- First wheel of a pendulum clock: the pendulum's pawl pushes it on by one tooth per full swing.
- 5,400 pushes an hour must give exactly 120 turns an hour.
- The pawl's stroke along the rim is about 1.5 to 2.05 mm. It must be more than one tooth and less than two.
- A hardened steel pawl pushes one way; a hardened click stops the wheel from turning back.
- Arbor: a 2.03 mm ground seat against a shoulder; the wheel is pressed on.
- Room: 2 mm along the arbor, between a gear wheel and a lever, with the shoulder 0.4 mm from the gear wheel. A neighbouring arbor leaves 8.3 mm of radius.
- 47 million pushes a year, very light. It is on view through the dial.
- Yearly need: 10,000.

5,400/120 gives 45 teeth. At 7.5 mm radius the pitch is 2π × 7.5/45 = 1.05 mm, so the stroke lies between one pitch and two, though close to two at its top end.

Each tooth has a radial face for pawl and click to bear on, and a sloping back over which they ride. The teeth are 0.64 mm deep, with a land of 0.05 mm at the tip so that the die has no knife edge.

The wheel is 1 mm brass C260. Teeth and bore are cut in one stroke of a close die, so that they run true to each other; the bore is then reamed to 2 mm for the press fit. It isn't tumbled, which would round the teeth.

Five spokes, 0.9 mm wide, leave less mass to start and stop at every push, and open the view.

The part in CadQuery (millimetres):

```python
"""Ratchet wheel."""

from math import cos, radians, sin
import cadquery as cq

RATCHET_TEETH = 45
RATCHET_R = 7.5
RATCHET_GAP = 60
RATCHET_LAND = 0.4
WHEEL_T = 1
SPOKES = 5
SPOKE_W = 0.9
SEAT = 2
TOOTH = 360 / RATCHET_TEETH
RATCHET_ROOT = RATCHET_R * sin(radians(RATCHET_GAP - TOOTH + RATCHET_LAND)) / sin(radians(RATCHET_GAP))


def polar(r, angle):
    return r * cos(radians(angle)), r * sin(radians(angle))


def crossings(rim, hub):
    """The windows between a wheel's spokes."""
    spokes = (
        cq.Workplane("XY")
        .polarArray(rim / 2, 0, 360, SPOKES)
        .box(1.2 * rim, SPOKE_W, WHEEL_T, centered=(True, True, False))
    )
    windows = cq.Workplane("XY").circle(rim).circle(hub).extrude(WHEEL_T).cut(spokes)
    return windows.edges("|Z").fillet(0.5)


ratchet = (
    cq.Workplane("XY")
    .polyline([polar(r, k * TOOTH + on) for k in range(RATCHET_TEETH) for r, on in ((RATCHET_ROOT, 0), (RATCHET_R, 0), (RATCHET_R, RATCHET_LAND))])
    .close()
    .extrude(WHEEL_T)
    .faces(">Z")
    .workplane(origin=(0, 0, 0))
    .hole(SEAT)
    .cut(crossings(RATCHET_ROOT - 1, 2.2))
)

result = ratchet
```
